When our cleaning robot docks, it leans on the station with up to 560 N. This part takes that push behind the plastic front cover and holds the two ports.

Datum is the centre of the charging contact block, which is 150 × 50 mm and has two M4 threads 70 mm apart on its level centre line; its cable, 10 mm thick, leaves at the centre. The water port sits 80 mm below, with an M22 thread and a back nut. The whole push may fall on it.

Behind stand two upright steel gussets, 6 mm thick with 104 mm between them, whose front edges run from 170 mm below the datum to 30 mm above it. The part may be welded to them. Splashes are normal. Volume: 1,500 a year.

The worst case is the full 560 N on the water port, midway between the gussets. The moment is 560 × 104 / 4 = 14.6 N m. I count only a strip 70 mm high round the port, less its 22.3 mm hole. At 4 mm thickness that strip has 127 mm³, so the stress is 115 MPa, about half the yield of S235.

The plate is 160 × 150 mm, which backs the contact block with 5 mm to spare at each end and reaches 35 mm below the port's centre. It has two 4.5 mm holes for the M4 screws and a 16 mm hole for the cable.

It is laser cut in one step, with corners of 6 mm radius. Mild steel lets it be welded to the gussets and coated with them, so no joint can work loose at each docking.

The part in FreeCAD (millimetres):

```python
"""Dock plate. x points to the robot's left, y up and z forward, to the station. y = 0 is the floor: the datum, the centre of the contact block, lies at x = 0, y = 670 on the front face, z = 4."""

import FreeCAD as App
import Part
from FreeCAD import Vector

SIDES = (1, -1)
CAMERA_PITCH = 70
DOCK_T = 4  # the dock pushes on a steel plate behind the cover, which two gussets hold to the frame
CONTACTS_AT = (0, 670)
FILL_AT = (0, 590)
CONTACT_SCREWS = [(CONTACTS_AT[0] + side * CAMERA_PITCH / 2, CONTACTS_AT[1]) for side in SIDES]

bores = [(x, y, d) for places, d in ((CONTACT_SCREWS, 4.5), ([CONTACTS_AT], 16), ([FILL_AT], 22.3)) for x, y in places]

plate = Part.makeBox(160, 150, DOCK_T, Vector(-80, 555, 0))
corners = [e for e in plate.Edges if e.BoundBox.ZLength > DOCK_T / 2]
plate = plate.makeFillet(6, corners)

result = plate.cut([Part.makeCylinder(d / 2, DOCK_T + 2, Vector(x, y, -1)) for x, y, d in bores])
Part.show(result)
```
